Four of these keep a robot's lifting frame upright and in place as it rises; 6,000 a year. Heights are from the ground with the lift down, and the stroke is 60 mm.

- Above: the lifting frame, a steel plate 19 mm thick with its underside at 210, bored 22 H7 at each post. Its top must stay flat.
- Below: a fixed, lined bush, bore 25, from 180 to 205. It gets no grease.
- Two inductive switches, with faces about 10.5 mm across, look sideways at one of the posts at 117 and 163. With the lift down both must see steel. With the lift up neither may.

The lifting linkage, driving and turning push each post sideways with up to 1 kN. At full height the bush's middle is 78 mm below the frame. Expect many thousand strokes a year in dusty air.

Dust and a dry bush ask for a hard, smooth surface, so the post is cut from induction-hardened shafting and ground. It runs at 24.9 in the 25 bush. The pressure there is only 1000 / (25 × 25) = 1.6 MPa.

The switches set the length. With the lift down, the end must lie below 111 to cover the lower switch. With the lift up, it must lie above 168, which is 108 with the lift down. A 100 mm post ends at 110. At full height it still reaches 10 mm below the bush.

The upper end is a 22.04 spigot, pressed into the frame up to a shoulder that sets the post's height. It is 18 long and so stays 1 mm below the frame's top. Both diameters are ground in one holding, so the post stands true to its bore. A grinding wheel can't leave a sharp corner between spigot and shoulder: its radius would hold the shoulder off the edge of the bore. So the spigot has a relief groove against the shoulder, 2 mm wide and 0.3 mm deep. The corners of its floor are rounded by 0.25 mm, less than its depth, so they too stay clear of the bore's edge. The worst bending is in the groove, whose upper end is 80 mm from the bush's middle: 1 kN × 80 mm on 21.44 mm is about 83 MPa. Chamfers of 1 mm lead in both ends.

The model, in OpenSCAD:

```openscad
// Guide post, upright as fitted. z = 0 is its shoulder, 210 above the ground with the lift down.

$fn = 96;

guide_d = 25;
guide_play = 0.1;
guide_l = 100;
guide_spigot = [22, 18];  // diameter, length
guide_press = 0.04;
guide_chamfer = 1;
guide_groove = [2, 0.3, 0.25];  // grinding relief in the spigot, against the shoulder: width, depth, radius of the floor's corners

// Points of an arc about c, from angle a0 to a1.
function arc(c, r, a0, a1, n = 12) =
    [for (i = [0:n]) let (a = a0 + (a1 - a0) * i / n) c + r * [cos(a), sin(a)]];

module guide_post() {
    post_r = (guide_d - guide_play) / 2;
    spigot_r = (guide_spigot[0] + guide_press) / 2;
    spigot_l = guide_spigot[1];
    width = guide_groove[0];
    depth = guide_groove[1];
    corner_r = guide_groove[2];
    corner_x = spigot_r - depth + corner_r;

    rotate_extrude()
        polygon(concat(
            [
                [0, -guide_l],
                [post_r - guide_chamfer, -guide_l],
                [post_r, -guide_l + guide_chamfer],
                [post_r, 0]
            ],
            // the groove's floor
            arc([corner_x, corner_r], corner_r, 270, 180),
            arc([corner_x, width - corner_r], corner_r, 180, 90),
            [
                [spigot_r, width],
                [spigot_r, spigot_l - guide_chamfer],
                [spigot_r - guide_chamfer, spigot_l],
                [0, spigot_l]
            ]
        ));
}

guide_post();
```
